- Cross-member of a robot figure's steel frame: joins both arms to the spine. One per robot, 60 a year.
- Datum: the bar's middle, x sideways, z up, mm.
- Spine, 50 wide and 30 deep, ends under the middle at z -15; a 30 x 30 neck post stands on top at z +15.
- End faces at x ±175 meet plates 60 x 46.
- Shell tabs, 20 x 3, sit above and below at x ±128.
- Two M10 socket screws lie far below, upright, at x ±105.2. Their 8 mm hexagon key can only come down through this bar.
- Load: 245 N at each hand, 258 ahead of the bar and 268 out from the middle. That is 63 N m of twist in each half and 60 N m of bending beside the spine.
- Indoors, inside painted shells.

Twist and bending are about equal here, which calls for a closed section. I use square steel tube, 30 x 30 x 2, sawn square to 350 mm; it also matches the 30 mm depth of the spine and the neck post, so the faces line up for welding.

Beside the spine, 60 N m over a section modulus of about 1,870 mm³ gives 32 MPa.

The key needs a way through, so two 13 mm holes pass the top and bottom walls at x ±105.2. They clear the 8 mm key, which is 9.2 mm over its corners. They weaken the section: there the modulus falls to about 1,180 mm³, but the bending has also fallen to 40 N m, so the stress is 34 MPa. The twist gives 20 MPa of shear in the whole tube, but beside a hole only 15 of the wall's 28 mm, measured between the side walls' middles, are left to carry it, so it rises to about 38 MPa. The combined nominal stress there is about 74 MPa, just under a third of the 235 MPa yield of S235 steel.

The part in CadQuery (millimetres):

```python
"""Shoulder bar, about its middle. It is drawn along z, which is the brief's x, and y points up."""

import math
import cadquery as cq

TOP_Z, TOP_T = 160, 10
TOP_TOP = TOP_Z + TOP_T
LEG_LEAN, LEG_TURN = 8, 40  # a leg leans so far, toward so many degrees behind inboard
LEG_IN = math.tan(math.radians(LEG_LEAN)) * math.cos(math.radians(LEG_TURN))  # for each mm of height
LEG_X = 188  # at the foot flange
PLATE_T = 8
LEG_Z = TOP_TOP + PLATE_T
HIP_Z = 955
LEG_RISE = HIP_Z - PLATE_T - LEG_Z
HIP_X = LEG_X - LEG_RISE * LEG_IN
HIP_KEY_HOLE = 13
BOX, BOX_WALL = 30, 2  # square tube of shoulder bar, neck post and arm posts
BOX_INNER_R = 1
SHOULDER_X = 175


def grid(size, at=(0, 0)):
    """The corners of a rectangle; two points if one side is 0."""
    return [(at[0] + x, at[1] + y) for y in sorted({-size[1] / 2, size[1] / 2}) for x in sorted({-size[0] / 2, size[0] / 2})]


HIP_BOLTS = grid((2 * HIP_X, 0))


def box_tube(w, h, length, start=0, wall=BOX_WALL):
    plane = cq.Workplane("XY").workplane(offset=start)
    outer = plane.rect(w, h).extrude(length).edges("|Z").fillet(BOX_INNER_R + wall)
    inner = plane.rect(w - 2 * wall, h - 2 * wall).extrude(length).edges("|Z").fillet(BOX_INNER_R)
    return outer.cut(inner)


key_holes = (
    cq.Workplane("XZ")
    .pushPoints([(0, x) for x, _ in HIP_BOLTS])
    .circle(HIP_KEY_HOLE / 2)
    .extrude(BOX, both=True)
)
bar = box_tube(BOX, BOX, 2 * SHOULDER_X, -SHOULDER_X).cut(key_holes)

result = bar
```
